- Two of these balance a press crank that turns at 763 rpm, one on each web. Each must bring at least 0.16 kg·m (mass times its centre's distance from the axis), opposite the crank pin.
- Datum: the crank's axis, and the middle plane between the webs.
- Web: 25 to 60 mm from the middle plane and 100 mm wide, with parallel sides. It ends in a flat 50 mm from the axis, opposite the pin, with sharp corners. It may be drilled and tapped.
- Connecting rod: runs up to 24.9 mm from the middle plane.
- Ram: its tail comes within 105 mm of the axis, and reaches 36 mm from the middle plane.
- Crank pit: its walls are 66 mm from the middle plane and 119 mm from the axis.
- Oil splash; 240 a year.

Mass far from the axis counts most, so the outline follows the pit at a radius of 114 mm, 5 mm clear. The ram's tail won't allow that near the middle plane. There the weight steps back: from 26 to 38 mm it has a radius of only 100 mm.

It is a horseshoe that straddles the web with 0.05 mm of play a side and seats on the web's flat. Two reliefs in the corners clear the web's sharp edges.

The result is about 3.4 kg with its centre 53 mm out: 0.18 kg·m. At 763 rpm it pulls with 0.18 × 79.9² = 1.1 kN. Two M12 screws through the back, sunk in 20 mm counterbores, hold that easily.

Steel S235 plate is enough at such loads. The piece is milled, drilled from its back and blackened. One shape fits both webs.

The model, in build123d:

```python
"""Counterweight. The pair balances the crank pin, the big end and a good third of what moves to and fro. Its step clears the ram's tail."""

import math
from build123d import *

PLAY = 0.05  # running fits
CLEAR = {3: 3.4, 4: 4.5, 5: 5.5, 6: 6.6, 8: 9, 10: 11, 12: 13.5, 16: 17.5}
WEB_Y = 60
WEB_HALF = 50
WEIGHT_STEPS, WEIGHT_SEAT, WEIGHT_SCREWS = [(100, 26), (114, 38)], -80, [(43, -28), (43, 28)]  # radius, and the y at which it begins
X = Vector(1, 0, 0)
Y = Vector(0, 1, 0)
ADD = Mode.ADD
CUT = Mode.SUBTRACT


def both(half, middle=0):
    return middle - half, middle + half


def oblong(us, vs, r=0):
    return [(us[0], vs[0], r), (us[1], vs[0], r), (us[1], vs[1], r), (us[0], vs[1], r)]


def across(axis, at):
    return Plane.YZ.offset(at) if axis == X else Plane.XZ.offset(-at) if axis == Y else Plane.XY.offset(at)


def outline(corners, plane=Plane.XY):
    """A polygon; a third number rounds its corner."""
    with BuildSketch(plane) as sketch:
        Polygon(*[c[:2] for c in corners], align=None)
        for u, v, r in (c for c in corners if len(c) > 2 and c[2]):
            fillet(sketch.vertices().sort_by_distance((u, v, 0))[0], r)
    return sketch.sketch


def prism(axis, corners, span, mode=ADD):
    extrude(outline(corners, across(axis, min(span))), abs(span[1] - span[0]), dir=axis, mode=mode)


def slab(axis, us, vs, span, mode=ADD, r=0):
    prism(axis, oblong(us, vs, r), span, mode)


def rounds(axis, d, span, places=((0, 0),), mode=ADD):
    with BuildSketch(across(axis, min(span))) as sketch:
        with Locations(*places):
            Circle(d / 2)
    extrude(sketch.sketch, abs(span[1] - span[0]), dir=axis, mode=mode)


def bores(axis, d, span, places=((0, 0),)):
    rounds(axis, d, span, places, CUT)


def slot(axis, a, b, width, span, mode=ADD):
    """A round-ended bar or groove from centre a to centre b."""
    with BuildSketch(across(axis, min(span))) as sketch:
        SlotCenterPoint(((a[0] + b[0]) / 2, (a[1] + b[1]) / 2), b, width)
    extrude(sketch.sketch, abs(span[1] - span[0]), dir=axis, mode=mode)


with BuildPart() as weight:
    for r, y in WEIGHT_STEPS:
        rounds(Y, 2 * r, (y, WEB_Y))
    slab(Y, (0, r), both(r), (0, WEB_Y), CUT)
    slab(Y, both(WEB_HALF), both(WEB_HALF + PLAY), (0, WEB_Y), CUT)
    for z in both(WEB_HALF - 3):  # reliefs for the web's corners
        slot(Y, (3 - WEB_HALF, z), (13 - WEB_HALF, z - math.copysign(10, z)), 16, (0, WEB_Y), CUT)
    bores(X, CLEAR[12], (WEIGHT_SEAT, 0), WEIGHT_SCREWS)
    bores(X, 20, (-r, WEIGHT_SEAT), WEIGHT_SCREWS)

result = weight.part
```
